Rain and dust must stay out of a drone's electronics box where its flat top and bottom covers meet the plastic frame, and this seal lies in a groove of the frame under each cover. The groove is a rounded rectangle, 115.8 x 362.8 mm outside with 8.4 mm corners, 4.8 mm wide and 2 mm deep, and the cover closes down flush on the frame. The lower cover is only 1.5 mm thick and its screws stand up to 124 mm apart, so the seal may push only lightly; it is needed 240 times a year, for IP55 and air from -20 to +45 °C.

With screws so far apart, a solid rubber cord would lift the thin cover between them. Closed-cell foam seals at a much lower pressure.

I take 3 mm sheet: in the 2 mm groove it is squeezed by a third, which also takes up unevenness in the plastic frame. The strip is 4 mm wide, so it has 0.4 mm of room on either side to drop in and to spread.

Each seal is one closed ring, 115 x 362 mm outside with 8 mm corners. A strip cut to length would waste less foam, but it leaves a joint that can leak. The ring is laser-cut from flat sheet without a tool.

The model, in CadQuery:

```python
"""Body seal."""

import cadquery as cq

SEAL_X, SEAL_Y, SEAL_W = 57.5, (-131, 231), 4
SEAL_T = 3


def rounded_block(width, height, radius):
    return (
        cq.Workplane("XY", origin=(0, sum(SEAL_Y) / 2, 0))
        .rect(width, height)
        .extrude(SEAL_T)
        .edges("|Z")
        .fillet(radius)
    )


def make_body_seal():
    outer = rounded_block(2 * SEAL_X, SEAL_Y[1] - SEAL_Y[0], 8)
    inner = rounded_block(2 * (SEAL_X - SEAL_W), SEAL_Y[1] - SEAL_Y[0] - 2 * SEAL_W, 8 - SEAL_W)
    return outer.cut(inner)


result = make_body_seal()
```
